The last pinion of a servo gearbox takes the highest tooth force: 316 N at the peak, for which it needs 1.0 N m with friction. It turns at up to 130 rpm, in grease, on a fixed hardened pin of 2.97 mm.

Positions are from the front end of its teeth, rearward positive.
- Driven gear: 33 teeth, module 0.5, 20 degrees, profile shift −0.4, from 0 to 6.0, at 11.25 mm centres.
- Driving wheel: hardened steel, bore 5.00, 3.6 wide. It is to be fixed on this pinion, its front face at 6.3, and must not slip at the peak.
- End stops: a steel collar at −0.1 and an aluminium plate at 10.1.

Yearly need: 600.

Here strength at the tooth and at the wheel's seat decides the shape. The centres give 12 teeth at module 0.5. A shift of +0.4 mates with the driven gear's −0.4, avoids undercut and thickens the tooth roots.

Teeth run 6.3 mm, 0.3 past the driven gear, so the wheel behind them clears it. Their ends are the wheel's stop. The seat is 5.016 x 3.7, just below the 5.15 root, so the hob passes over it.

With 0.016 of interference the joint sees about 200 MPa. It grips 0.12 x 200 x π x 5² x 3.5 / 2 = 3.3 N m, more than three times the peak.

The 3.00 bore leaves 0.03 on the pin and over 1 mm of steel under the teeth. Under the wheel the press fit closes the bore by 2 x 200 x 5² / (5² − 3²) / 206000 x 3 = 0.009, so 0.021 is left there and the pinion still turns freely. Total length of 10.0 gives 0.2 of end float. Material is 16MnCr5, turned, hobbed, case-hardened and ground.

The part in OpenSCAD (millimetres):

```openscad
// Third pinion; z = 0 is the front end of its teeth, and the rear lies toward -Z.

$fn = 96;

THIRD_PINION = [0.5, 12, 0.4, 0.01];  // module, teeth, shift, thinner
PRESSURE_ANGLE = 20;

THIRD_BORE = 3;
SMALL_BREAK = 0.1;
THIRD = [6.3, 5, 3.7, 0.016, THIRD_BORE];  // teeth, seat_d, seat, press, bore

ARC_STEPS = 16;
eps = 0.01;

function tip_d(gear) = gear[0] * (gear[1] + 2 + 2 * gear[2]);

function polar(r, degrees) = r * [cos(degrees), sin(degrees)];

// Points of the arc from a through b to c.
function arc(a, b, c) =
    let (
        turn = atan2(cross(b - a, c - b), (b - a) * (c - b)),
        chord = c - a,
        centre = (a + c) / 2 + [-chord.y, chord.x] / (2 * tan(turn)),
        v = a - centre
    )
    [for (i = [0 : ARC_STEPS])
        let (t = 2 * turn * i / ARC_STEPS)
        centre + [v.x * cos(t) - v.y * sin(t), v.x * sin(t) + v.y * cos(t)]];

function root_r(gear) = tip_d(gear) / 2 - 2.25 * gear[0];

// [radius, half tooth angle] from the foot to the tip of an involute tooth.
function flank(gear) =
    let (
        module_size = gear[0],
        alpha = PRESSURE_ANGLE,
        pitch = module_size * gear[1] / 2,
        tip = tip_d(gear) / 2,
        base = pitch * cos(alpha),
        thickness = module_size * (PI / 2 + 2 * gear[2] * tan(alpha)) - gear[3],
        start = max(base, root_r(gear) + 0.2 * module_size)
    )
    [for (r = [start, (start + tip) / 2, tip])
        let (roll = acos(min(base / r, 1)))
        [r, (thickness / 2 / pitch + tan(alpha) - tan(roll)) * 180 / PI - alpha + roll]];

// The outline of a spur gear, with a tooth on +X.
module toothed(gear) {
    curve = flank(gear);
    foot = curve[0][0];
    wide = curve[0][1];
    step = 360 / gear[1];

    polygon([for (k = [0 : gear[1] - 1])
        let (
            rising = [for (p = curve) polar(p[0], k * step - p[1])],
            falling = [for (p = curve) polar(p[0], k * step + p[1])],
            gap = arc(falling[0],
                      polar(root_r(gear), (k + 0.5) * step),
                      polar(foot, (k + 1) * step - wide))
        )
        each concat(
            arc(rising[0], rising[1], rising[2]),
            arc(falling[2], falling[1], falling[0]),
            [for (i = [1 : ARC_STEPS - 1]) gap[i]]
        )
    ]);
}

module pinion(gear, sizes) {
    teeth = sizes[0];
    seat_d = sizes[1];
    seat = sizes[2];
    press = sizes[3];
    bore = sizes[4];
    length = teeth + seat;
    seat_r = (seat_d + press) / 2;

    difference() {
        union() {
            translate([0, 0, -teeth])
                linear_extrude(height = teeth)
                    toothed(gear);
            rotate_extrude()
                polygon([
                    [0, -length],
                    [seat_r - SMALL_BREAK, -length],
                    [seat_r, -length + SMALL_BREAK],
                    [seat_r, 0],
                    [0, 0]
                ]);
        }
        translate([0, 0, -length - eps])
            cylinder(r = bore / 2, h = length + 2 * eps);
    }
}

pinion(THIRD_PINION, THIRD);
```
